Seven hidden brackets in each serving robot fix its white upper covers to a steel plate: 2,100 a year.

The datum is the line where the cover's inner face meets the level of the plate's top; the plate's own edge lies some 5 mm inward of it. From there the cover rises and leans 4 degrees inward. It is a 3 mm plastic shell, painted by nobody and seen by everybody, so no screw may pass through it. The plate has an M4 nut 17 mm inward from the datum, and the screw is driven from above.

Formed covers vary a little in length, so the bracket has to allow about 3 mm either way along the cover. A hand leaning on the cover loads one bracket with some 50 N, inward or outward. The place is dry, apart from the odd spill.

A bent angle is enough here: 2.66 mm mild steel, 25 mm wide, cut by laser, folded once and zinc plated against spills.

The upright leg is 18 mm high and is bonded to the cover. I fold it to the cover's lean of 4 degrees, so the adhesive has an even thickness. Above the bend some 12 mm of it is flat, or about 300 mm², and 50 N then averages only 0.17 MPa on the bond. At the leg's tip the same force bends the steel to 30 MPa.

The foot reaches 25 mm inward along the plate. Its slot, 10 x 5 mm, is centred 17 mm from the datum and lies along the cover. With an M4 screw that gives 3 mm either way, which takes up the covers' spread in length.

The part in build123d (millimetres):

```python
"""Upper cleat. An angle, bent to the lean of the cover, that is bonded to the cover and screwed to the steel plate."""

import math
from build123d import *

THIN, SHEET, PLATE, THICK = 1.9, 2.66, 4.76, 6.35  # 14 and 12 gauge, 3/16 and 1/4 inch
WALL = 3
FLOOR_Z = 34  # top of the bottom plate
HEM_Z = FLOOR_Z - PLATE - WALL  # underside of the skirt
BAND_Z = 194
SKIRT_Z = 206
SLOT_Z0 = 234
MIDDLE_TOP = SLOT_Z0 - WALL - 0.2
MIDDLE_Z = MIDDLE_TOP - SHEET
NECK_Z = 1040
BASE = (-264, 270, 225, -30, 85, 135, 1500, 900, 3000)
FOOT_LEAN = math.radians(4)
DOCK_HALF = 82
BACK_X = 180
SKIRT_INSET = 4.25
HEM_INSET = 8.1
FRONT_Y = 105
REAR_X = -175
CASTOR_H = 100
CASTOR_SWING = 65
WING_H, WING_WEB = CASTOR_H - FLOOR_Z, FRONT_Y - CASTOR_SWING
ROCKER_W = 60
ROCKER_TAIL = REAR_X - 26
ROCKER_NOSE = 68
CHEEK_H = 46
DAMPER_HEAD = (104, 212)
POSTS = [(x, s * y) for x, y in ((DAMPER_HEAD[0], 70), (-222, 78)) for s in (1, -1)]
BATTERY, BATTERY_X, PAD_T = (256, 130, 104), -80, 8
BUFFER, SQUEEZE = (40, 60, 5), 1.5
PACK_REAR, PACK_FRONT, PACK_Z = BATTERY_X - BATTERY[0] / 2, BATTERY_X + BATTERY[0] / 2, FLOOR_Z + PAD_T
LID_Z, BOX_Y, LIP_X = PACK_Z + BATTERY[2] + 2, BATTERY[1] / 2 + 3, PACK_REAR + SQUEEZE - BUFFER[2]
GATE_SCREW_Z = LID_Z + 9
BOARD = (86, 210, 1.6)
LIDAR_Z = 180
CLEAT_L = 25
UPPER_HOLE = 17
CLEAT_SLOT = (10, 5)
JAMB = (BOX_Y, DOCK_HALF + 12)
FRAME_X = BACK_X + WALL
LEAN = math.radians(24)
FACE = Plane((172, 0, 1150), x_dir=(-math.sin(LEAN), 0, math.cos(LEAN)), z_dir=(math.cos(LEAN), 0, math.sin(LEAN)))
SCREEN = (168, 217, 22)
GASKET_GAP = 2
SCREEN_BACK = -WALL - GASKET_GAP - SCREEN[2]
ELBOW = FACE.from_local_coords((0, 0, SCREEN_BACK - PLATE))
SKIRT_LEAN, DOCK_SET = (HEM_INSET - SKIRT_INSET) / (SKIRT_Z - HEM_Z), 3.1
JAMB_X, JAMB_H = BASE[0] + HEM_INSET + DOCK_SET + WALL - SKIRT_LEAN * (FLOOR_Z - HEM_Z), BAND_Z - FLOOR_Z - 2
FOLDS = {
    "castor bracket": (Plane.YZ, [(s * y, z) for s in (-1, 1) for y, z in [(WING_WEB, 0), (WING_WEB, WING_H), (FRONT_Y + 33, WING_H)][::s]], THICK, 6.5, 66),
    "rocker": (Plane.YZ.offset((ROCKER_TAIL + ROCKER_NOSE) / 2), [(s * ROCKER_W / 2, z) for s in (-1, 1) for z in (0, CHEEK_H)[::s]],
               PLATE, 5, ROCKER_NOSE - ROCKER_TAIL),
    "battery wall": (Plane.YZ, [(BOX_Y - 21, 0), (BOX_Y, 0), *[(BOX_Y + y, LID_Z - FLOOR_Z - THIN) for y in (0, 17)]], THIN, 2, 230),
    "battery lid": (Plane.XZ, [(LIP_X, GATE_SCREW_Z - LID_Z + 6), (LIP_X, 0), (PACK_FRONT, 0), (PACK_FRONT, -25)], THIN, 2, BOARD[1] + 4),
    "dock frame": (Plane.XZ, [(JAMB_X - SKIRT_LEAN * JAMB_H, JAMB_H), (JAMB_X, 0), (POSTS[2][0] + 11, 0)], SHEET, 3, 2 * JAMB[1]),
    "upper cleat": (Plane.XZ, [(18 * math.tan(FOOT_LEAN), 18), (0, 0), (25, 0)], SHEET, 3, CLEAT_L),
    "lidar bracket": (Plane.YZ, [(y, z - SHEET) for s in (-1, 1) for y, z in
                                 [(s * 38, 0), (s * 38, MIDDLE_Z - LIDAR_Z), (s * 59, MIDDLE_Z - LIDAR_Z)][::s]], SHEET, 3, 60),
    "head bracket": (Plane.XZ, [(ELBOW.X - FRAME_X - 46 * math.sin(LEAN), ELBOW.Z - NECK_Z + 46 * math.cos(LEAN)),
                                (0, ELBOW.Z - NECK_Z - (FRAME_X - ELBOW.X) / math.tan(LEAN)), (0, -56)], PLATE, 5, 250),
}


def folded(plane, corners, thickness, radius, width):
    """A strip bent at its corners; the metal lies to the left of them."""
    points = [Vector(*corner) for corner in corners]
    ways = [(b - a).normalized() for a, b in zip(points, points[1:])]
    left = lambda way: Vector(-way.Y, way.X)
    sides = []
    for depth in (0, thickness):
        start, edges = points[0] + left(ways[0]) * depth, []
        for corner, a, b in zip(points[1:], ways, ways[1:]):
            r = radius + thickness if a.cross(b).Z > 0 else -radius
            centre = corner - a * abs(r) * math.tan(math.radians(a.get_angle(b)) / 2) + left(a) * r
            arc = [centre - left(way) * (r - depth) for way in (a, (a + b).normalized(), b)]
            edges += [Edge.make_line(start, arc[0]), Edge.make_three_point_arc(*arc)]
            start = arc[2]
        sides.append([*edges, Edge.make_line(start, points[-1] + left(ways[-1]) * depth)])
    ends = [Edge.make_line(sides[0][k] @ -k, sides[1][k] @ -k) for k in (0, -1)]
    return Solid.extrude(plane.offset(-width / 2) * Face(Wire([*sides[0], *sides[1], *ends])), plane.z_dir * width)


def slots(places):
    """Slots for the cleats' screws, along the cover."""
    with BuildSketch() as sketch, Locations(*places):
        SlotOverall(*CLEAT_SLOT, rotation=90)
    return sketch.sketch


with BuildPart() as part:
    add(folded(*FOLDS["upper cleat"]))
    extrude(slots([Pos(UPPER_HOLE, 0)]), amount=SHEET, mode=Mode.SUBTRACT)

result = part.part
```
